Spray guns of a painting robot are mounted on this last link, which joins the final reducer to an ISO 9409-1-40-4-M6 face 40 mm ahead of the reducer's output: a Ø50 h8 spigot 6.5 long, Ø25 H7 recess, four M6 on Ø40 and a Ø6 dowel at 45° on that circle. The output is Ø44 and stands 4 mm out of its fixed casing, with four M4 threads on Ø17 and a Ø4 dowel at 16 mm radius, midway between two threads and in line with the Ø6 one. A fixed lip seal of 55 mm bore, slid on last from the tool side, surrounds the first 8 mm. The link turns up to 360° either way with 34 N m at peak and 6 kg of tools in solvent and overspray, a zero gauge needs a Ø4 radial hole 15 mm from the output and 135° counterclockwise from the dowels, seen from the tool, and 200 are made a year.

The seal runs on the flange itself, and tools are changed on it in wet paint, so it is turned from stainless 303 and left bare. The body is Ø55 for the lip, and steps down to the Ø50 spigot for the last 6.5 mm. With a plain 0.5 mm chamfer this step could cut or fold the lip as the seal slides on: it would start at Ø54, where ISO 6194 asks for Ø51. So the step has a cone from Ø51 to Ø55 over 3.5 mm, and the mouth of the gauge hole, which the lip also crosses, a smooth 0.5 mm chamfer.

At the back a recess 3 mm deep fits over the Ø44 output and centres the part. From the front the Ø25 recess goes 30 mm deep and leaves a 10 mm floor. The M4 heads reach Ø24 there, so they just fit, and the screws go in from the tool side.

If the screws slipped, the Ø4 dowel would take 34/0.016 = 2.1 kN, or 170 MPa in shear. The M6 threads are 12 mm deep, two diameters. The Ø4 gauge hole is drilled 3 mm into the side.

The part in FreeCAD (millimetres):

```python
"""Tool flange. The origin is the wrist centre, 85 behind the face of the reducer's output; z runs toward the tool."""

import math
import FreeCAD as App
import Part
from FreeCAD import Vector

FLANGE_REACH = 125  # wrist centre to the tool flange
LEAD = 0.5  # lead-in chamfer of bores and spigots
EDGE = 0.5  # smooth chamfer on the gauge hole's mouth, which the seal's lip crosses
MARK_D, MARK_DEPTH, PIN, PIN_L = 4, 3, 4, 10  # hole for the zero gauge; the dowel in the reducer's output
PITCH = {3: 0.5, 4: 0.7, 5: 0.8, 6: 1, 8: 1.25, 10: 1.5, 12: 1.75, 16: 2}
CLEAR = {3: 3.4, 4: 4.5, 5: 5.5, 6: 6.6, 8: 9, 10: 11, 12: 13.5, 16: 18}
WAVE_6 = {"output": 44, "out": 27, "out_pcd": 17, "out_count": 4, "dowel_r": 16}
WAVE_SEAT = 3  # depth of the recess that centres an output
WRIST_FRONT = 58
J6_SEAL, J6_SEAL_LEAD = (55, 70, 8), (2, 3.5)  # the lip rides up a cone (rise, length), ISO 6194
TOOL_PCD, TOOL_PILOT, TOOL_PILOT_L, TOOL_RECESS, TOOL_DOWEL, TOOL_FLOOR = 40, 50, 6.5, 25, 6, 10  # ISO 9409-1-40-4-M6


def level(z):
    """A placement at height z that looks toward +z."""
    return App.Placement(Vector(0, 0, z), App.Rotation())


def flipped(plane):
    return plane * App.Placement(Vector(0, 0, 0), App.Rotation(Vector(1, 0, 0), 180))


def polar(r, angle):
    return r * math.cos(math.radians(angle)), r * math.sin(math.radians(angle))


def ring(pcd, count, start=0.0):
    return [polar(pcd / 2, start + 360 * k / count) for k in range(count)]


def mirrored(spots):
    """The same spots, seen from the other side."""
    return [(x, -y) for x, y in spots]


def spun(points):
    """A body of revolution about z, through (r, z), running toward +z."""
    parts = []
    for (r1, z1), (r2, z2) in zip(points, points[1:]):
        if z2 == z1:
            continue
        if r1 == r2:
            parts.append(Part.makeCylinder(r1, z2 - z1, Vector(0, 0, z1)))
        else:
            parts.append(Part.makeCone(r1, r2, z2 - z1, Vector(0, 0, z1)))
    if len(parts) == 1:
        return parts[0]
    return parts[0].multiFuse(parts[1:]).removeSplitter()


def placed(tool, plane, spots):
    """Copies of a tool at spots on the plane; the plane's z points out of the work."""
    return [tool.transformed((plane * App.Placement(Vector(x, y, 0), App.Rotation())).toMatrix()) for x, y in spots]


def stepped(d, depth, pilot_d, pilot_depth):
    """A hole below z = 0 with the drilling that comes before its tap or reamer."""
    return spun([(pilot_d / 2, -pilot_depth), (pilot_d / 2, -depth), (d / 2, -depth), (d / 2, 0)])


def tapped(plane, spots, d, depth):
    return placed(stepped(d, depth, d - PITCH[d], depth + 2.5 * PITCH[d]), plane, spots)


def clear(plane, spots, d, depth):
    return placed(spun([(CLEAR[d] / 2, -depth), (CLEAR[d] / 2, 0)]), plane, spots)


def reamed(plane, spots, d, depth):
    return placed(stepped(d, depth, d - 0.2, depth + 1), plane, spots)


def zero_mark(r, z, edge):
    """One of two holes across a joint: a two-pin gauge drops into both when the axis is at zero."""
    plane = App.Placement(Vector(-r - 1, 0, z), App.Rotation(Vector(0, 1, 0), -90))
    tool = spun([(MARK_D / 2, -MARK_DEPTH - 1), (MARK_D / 2, -edge), (MARK_D / 2 + edge, 0)])
    return placed(tool, plane, [(0, 0)])


def bored(plane, d, depth):
    """A bore below the plane, with a lead-in at its mouth."""
    return placed(spun([(d / 2, -depth), (d / 2, -LEAD), (d / 2 + LEAD, 0)]), plane, [(0, 0)])


J6_OUT, TOOL_FACE = WRIST_FRONT + WAVE_6["out"], level(FLANGE_REACH)
TOOL_DOWEL_SPOT = polar(TOOL_PCD / 2, 45)
SHOULDER = FLANGE_REACH - TOOL_PILOT_L
SEAL_R, PILOT_R = J6_SEAL[0] / 2, (TOOL_PILOT - 0.02) / 2
TOOL_FLANGE_PROFILE = [
    (SEAL_R - LEAD, J6_OUT - WAVE_SEAT),
    (SEAL_R, J6_OUT - WAVE_SEAT + LEAD),
    (SEAL_R, SHOULDER - J6_SEAL_LEAD[1]),
    (SEAL_R - J6_SEAL_LEAD[0], SHOULDER),  # the seal's cone, in place of the chamfer at the shoulder
    (PILOT_R, SHOULDER),
    (PILOT_R, FLANGE_REACH - LEAD),
    (PILOT_R - LEAD, FLANGE_REACH),
]
OUT_FACE = flipped(level(J6_OUT))
TOOL_FLANGE_HOLES = [
    *tapped(TOOL_FACE, ring(TOOL_PCD, 4), 6, 12),
    *reamed(TOOL_FACE, [TOOL_DOWEL_SPOT], TOOL_DOWEL, 7),
    *clear(OUT_FACE, ring(WAVE_6["out_pcd"], WAVE_6["out_count"], 90), 4, TOOL_FLOOR),
    *reamed(OUT_FACE, mirrored([polar(WAVE_6["dowel_r"], 90 - 180 / WAVE_6["out_count"])]), PIN, PIN_L / 2 + 1),
    *zero_mark(SEAL_R, J6_OUT + 15, edge=1 + EDGE),  # its plane stands 1 above the surface
]

flange = spun(TOOL_FLANGE_PROFILE)
flange = flange.cut(bored(TOOL_FACE, TOOL_RECESS, FLANGE_REACH - J6_OUT - TOOL_FLOOR))
flange = flange.cut(bored(flipped(level(J6_OUT - WAVE_SEAT)), WAVE_6["output"], WAVE_SEAT))
flange = flange.cut(TOOL_FLANGE_HOLES)

result = flange.removeSplitter()
Part.show(result)
```
